A 2.9 kg temperature controller hangs on the side of a robot's hollow aluminium column, held by four M4 screws that pass right through the column into its case; one of these parts lies under the screw heads and one between column and case, to spread the clamping. The column, of 6063-T6, is 110 mm deep and hollow from 8 to 102 mm, with walls of 4 mm beside the case and 5 mm under the screw heads, and its inner face has grooves whose near edges lie 11 and 99 mm from the front. From the column's front edge and the controller's underside, the screws stand at 25 and 85 mm, and 13 and 115 mm up. The controller's centre is 59 mm out from its side and 139 mm above its underside, and van transport may shake it with 5 g. That makes 600 a year.

At 5 g the case pulls with 2.9 x 9.81 x 5 = 142 N. Acting 61 mm from the column, it tips the case about the plate's lower edge and loads each upper screw with about 37 N. Shaken sideways, the case pulls straight off the column, 139 mm up, and loads each upper screw with about 142 x 139 / (2 x 115) = 86 N. The screws' own tightening is larger, and that is what presses on the thin walls.

A 2 mm sheet of 5052-H32 is enough only if the screws are tightened to no more than 1 N m: it spreads the force under a 7 mm head to a patch about 11 mm across before it meets the column, but the column is hollow behind all four screws, and its wall still bends. A fully tightened M4 pulls with about 3 kN and would load the 5 mm wall, where it joins the column's front or rear, with about 6 x 3000 / (π x 5²) = 229 MPa; 6063-T6 yields at about 170. At 1 N m a screw pulls with about 1 / (0.2 x 0.004) = 1250 N. That gives 95 MPa there and at most 149 in the 4 mm wall, and still holds the case many times over. Threadlocker keeps the screws from working loose in the van. The sheet is laser-cut flat and anodised.

It measures 86 x 124 mm and runs from 12 to 98 mm behind the column's front edge, so it lies between the grooves and bears on flat metal. The same piece serves on both faces. All four holes are 4.5 mm clearance, as the threads are in the case, and the corners are rounded to 3 mm because hands pass here.

The model, in FreeCAD:

```python
"""Controller plate."""

import FreeCAD as App
import Part
from FreeCAD import Vector

SHEET = 2
CONTROLLER_AT = (-436, 378, 317)
CONTROLLER_SCREWS = [(y, z) for y in (25, 85) for z in (330, 432)]
CLEAR = {3: 3.4, 4: 4.5, 5: 5.5, 6: 6.6, 8: 9}


def shifted(points, x, y):
    return [(u + x, v + y) for u, v in points]


def pane(x0, x1, y0, y1, radius=0):
    box = Part.makeBox(SHEET, x1 - x0, y1 - y0, Vector(0, x0, y0))
    if radius:
        corners = [e for e in box.Edges if e.BoundBox.XLength > SHEET / 2]
        box = box.makeFillet(radius, corners)
    return box


def pierce(shape, points, d):
    holes = [
        Part.makeCylinder(d / 2, SHEET + 2, Vector(-1, y, z), Vector(1, 0, 0))
        for y, z in points
    ]
    return shape.cut(holes)


plate = pane(12, 98, 0, 124, 3)
plate = pierce(plate, shifted(CONTROLLER_SCREWS, 0, -CONTROLLER_AT[2]), CLEAR[4])

result = plate
Part.show(result)
```
